- The ring holds twelve balls out in their groove, so that a prosthetic hand stays on its forearm; turned by 15°, it lets them fall in.
- Datum: the ceiling of the cup it turns in, and the wrist axis. Cup bore 26.4 mm.
- Balls: 4 mm, every 30°, centres 5 mm below the ceiling. Locked, their centres stand at 15.1 mm radius. Released, they must come inside the 16 mm radius of the outer race.
- A bought connector passes through with a 12 mm hub. Its 16 mm flange keeps the ring in, 8.4 mm below the ceiling; around it the cup is open.
- A 2.5 mm spring pin, pressed into the ring at 10.8 mm radius, is pushed by the release button. Locked, it is in line with a ball.
- Turning back must lift the balls again.
- Load: 32 kg hanging on the hand. The groove's 45° flanks turn it into 26 N inward on each ball, and up to 160 N on one when it hangs off the axis.
- 80 a year; sweat and dust.

Balls press on a small spot and roll over the same edges at every release, so the ring is 420 stainless, hardened and ground outside. It is turned from bar and fluted on the mill before parting off.

The outside is 26.2 mm, which puts the locked balls exactly at 15.1 mm radius and leaves 0.1 mm of play in the cup. The height of 8.3 mm leaves 0.1 mm to the flange, and the 12.2 mm bore clears the hub.

Twelve flutes lie 15° beside the balls' locked places. Each is 5 mm wide and reaches in to 11.8 mm radius. A ball drops 1.3 mm there and ends at 15.8 mm, 0.2 mm inside the race. One flank of each flute runs out at 30° to the tangent, so turning the ring back wedges the ball outward instead of jamming on a step.

The pin's hole sits midway between two flutes, because it would break into a flute anywhere near one.

The model, in CadQuery:

```python
"""Lock ring. Heights are from the hand's base, which puts the cup's ceiling at -5; the ring hangs below it."""

import math
import cadquery as cq

STOP_D = 2.5  # the spring pin's hole
CUP_CEILING = -5
BALLS = 12
LOCK_D, LOCK_BORE, LOCK_END, LOCK_TURN = 26.2, 12.2, -13.3, 15
FLUTE_R, FLUTE_D, FLUTE_RAMP = 14.3, 5, 30
DOG_R = 10.8


def polar(r, angle):
    return r * math.cos(math.radians(angle)), r * math.sin(math.radians(angle))


height = CUP_CEILING - LOCK_END

flute = (
    cq.Workplane("XY")
    .pushPoints([polar(2, 90 - FLUTE_RAMP)])
    .slot2D(4 + FLUTE_D, FLUTE_D, 90 - FLUTE_RAMP)  # its flank lifts the ball
    .extrude(height)
)

ring = (
    cq.Workplane("XY", origin=(0, 0, LOCK_END))
    .circle(LOCK_D / 2)
    .circle(LOCK_BORE / 2)
    .moveTo(DOG_R, 0)
    .circle(STOP_D / 2)
    .extrude(height)
    .polarArray(FLUTE_R, -LOCK_TURN, 360, BALLS)
    .eachpoint(lambda loc: flute.val().moved(loc), combine="cut")
)

result = ring
```
